- This is a cross wall in a survey drone's hull, at x 380 from the nose. It stiffens the hull, joins the inner frame to it and carries the main battery connector.
- Datum: y right of the centre plane, z up from the ground.
- Hull: about 215 mm wide and z 119 to 356 outside, with a 1.2 mm skin. Above z 272 a hatch that lifts off takes the skin's place. It lies on a ledge 1.2 mm thick, which runs inside the skin on each side from z 266 to 276.
- Side plates: two, 2 mm thick, centred at y ±62. Each has 12 mm high tabs at z 228 and 262.
- Connector: centred at y 0, z 282 on the wall's rear face, with tapped M3 ears at y ±19. Its cable plug, 30 x 14 mm with 5 mm corner radii, reaches it from the front.
- Load: the connector is pulled by hand for every flight; allow 100 N fore and aft.
- Leads pass along the hull near y 82, z 230.
- 100 a year; dry interior.

The wall is flat, so it is routed from 3 mm phenolic laminate. That needs no special tool and gives a stiff plate to bond.

The outline follows the hull with a 1.35 mm inset for skin and glue. Its upper part is lowered a further 1.5 mm to clear the hatch ledge. Slots 2.2 mm wide take the side plates' tabs; their round ends suit the cutter.

Five large windows lighten it, and the right outer one also passes leads. They leave a crossbar 28 mm high for the connector, which is screwed to its rear face through two 3.4 mm holes. The cable plug passes through a 31 x 15 mm window between them.

Pulling the plug bends this bar. With 50 N at each ear, 33 mm from the bar's end, the moment is 1,650 N mm. The bar beside a screw hole has a section modulus of 37 mm³, so it sees about 45 MPa. The connector's own flange bridges the weaker place at the window.

CAD program (CadQuery, mm):

```python
"""Front bulkhead, drawn flat: the solid's x is the brief's y, its y is the brief's z, and its z runs aft from the wall's front face."""

import math
import cadquery as cq

RIB = 1.2
BOND = 0.1
DRAFT = math.tan(math.radians(1.5))  # of the hull's halves, which part on the centre plane
PLATE = 2
THICK_PLATE = 3
HULL = ((0, 9, 213, 231, 2), (15, 22, 202, 251, 2), (50, 45, 182, 281, 2.1), (110, 69, 156, 310, 2.2), (200, 92, 132, 338, 2.4), (320, 106, 120, 355, 2.5), (450, 108, 119, 357, 2.55),
        (600, 100, 125, 346, 2.65), (750, 85, 138, 321, 2.7), (900, 66, 158, 296, 2.7), (1000, 55, 170, 292, 2.7), (1100, 48, 181, 302, 2.7), (1200, 44, 190, 311, 2.8), (1280, 40, 198, 306, 2.6), (1355, 35, 205, 275, 2))
BULKHEADS = (380, 758, 1060)
BULKHEAD_INSETS = (1.35, 1.5, 1.4)
OPENING_END = 403
SIDE_Y = 61
SIDE_TABS = (228, 262)
TAB = 12
INLET, INLET_Z, INLET_SCREWS = (30, 14, 22), 282, 38  # the batteries' anti-spark connector
SIDES = (-1, 1)


def row_at(rows, x):
    """The sizes at x, on curves that pass through the rows and never overshoot them."""
    run = lambda v: math.sqrt(v - rows[0][0] + 3)
    steps = [run(b[0]) - run(a[0]) for a, b in zip(rows, rows[1:])]
    rates = [[(v - u) / h for u, v in zip(a[1:], b[1:])] for a, b, h in zip(rows, rows[1:], steps)]
    slopes = [rates[0], *([2 * p * q / (p + q) if p * q > 0 else 0 for p, q in zip(a, b)] for a, b in zip(rates, rates[1:])), rates[-1]]
    k = min(max(sum(r[0] <= x for r in rows) - 1, 0), len(steps) - 1)
    h, t = steps[k], (run(x) - run(rows[k][0])) / steps[k]
    return [(1 + 2 * t) * (1 - t) ** 2 * a + t * (1 - t) ** 2 * h * p + t * t * (3 - 2 * t) * b + t * t * (t - 1) * h * q for a, b, p, q in zip(rows[k][1:], rows[k + 1][1:], slopes[k], slopes[k + 1])]


def sizes_at(rows, x, inset=0):
    """Half width, underside, top, fullness and widest line of the section at x, inset from its outside."""
    here, ahead = row_at(rows, x), row_at(rows, x + 1)
    half, low, high = (here[i] + way * inset * math.hypot(1, ahead[i] - here[i]) for i, way in enumerate((-1, 1, -1)))
    squarer = inset / (half + (high - low) / 2) * 2 * (1 - 2 ** (1 / here[3] - 0.5)) / math.log(2) * (rows is HULL)  # keeps a formed wall even round the corners
    return half, low, high, 1 / (1 / here[3] - squarer), here[4] if len(here) > 4 else (low + high) / 2


def girth(rows, x, inset=0, count=24):
    """Points round the section at x, from the right side over the top and back to the first."""
    (half, low, high, n, mid), points = sizes_at(rows, x, inset), []
    for k in range(count + 1):
        c, s = math.cos(2 * math.pi * k / count), math.sin(2 * math.pi * k / count)
        r = (abs(c) ** n + abs(s) ** n) ** (-1 / n)
        lean = DRAFT * half * r * abs(c) * (rows is HULL)
        points.append(cq.Vector(x, half * r * c, mid + ((high - mid if s > 0 else mid - low) - lean) * r * s))
    return points


def arc_outline(x, inset):
    """The section at x as twenty-four arcs, flat: y across, z up. Under the top hatches it clears their ledge."""
    upper, lower = girth(HULL, x, inset + (RIB + 0.3) * (x < OPENING_END), 48), girth(HULL, x, inset, 48)
    points = [(p.y, p.z) for p in (lower[0], (upper[1] + lower[1]) / 2, *upper[2:23], (upper[23] + lower[23]) / 2, *lower[24:])]
    outline = cq.Workplane("XY").moveTo(*points[0])
    for k in range(0, 48, 2):
        outline = outline.threePointArc(points[k + 1], points[k + 2])
    return outline.close()


def bulkhead(x, windows, slots, holes):
    plate = arc_outline(x, BULKHEAD_INSETS[BULKHEADS.index(x)]).extrude(THICK_PLATE)
    for y, z, width, height in windows:
        window = cq.Workplane("XY").center(y, z).rect(width, height).extrude(THICK_PLATE)
        plate = plate.cut(window.edges("|Z").fillet(min(width, height, 36) / 3))
    tools = cq.Workplane("XY").pushPoints([(s * holes[0], holes[1]) for s in SIDES]).circle(holes[2] / 2).extrude(THICK_PLATE)
    plate = plate.cut(tools)
    if slots:
        tabs = [(s * (SIDE_Y + PLATE / 2), z) for s in SIDES for z in SIDE_TABS]
        width = PLATE + 2 * BOND
        plate = plate.cut(cq.Workplane("XY").pushPoints(tabs).slot2D(TAB + width, width, 90).extrude(THICK_PLATE))
    return plate


windows = [(0, 317, 100, 42), (0, INLET_Z, INLET[0] + 1, INLET[1] + 1), (0, 232, 104, 72), (0, 162, 100, 46), (-82, 238, 21, 84), (82, 238, 21, 84)]

result = bulkhead(BULKHEADS[0], windows, True, (INLET_SCREWS / 2, INLET_Z, 3.4))
```
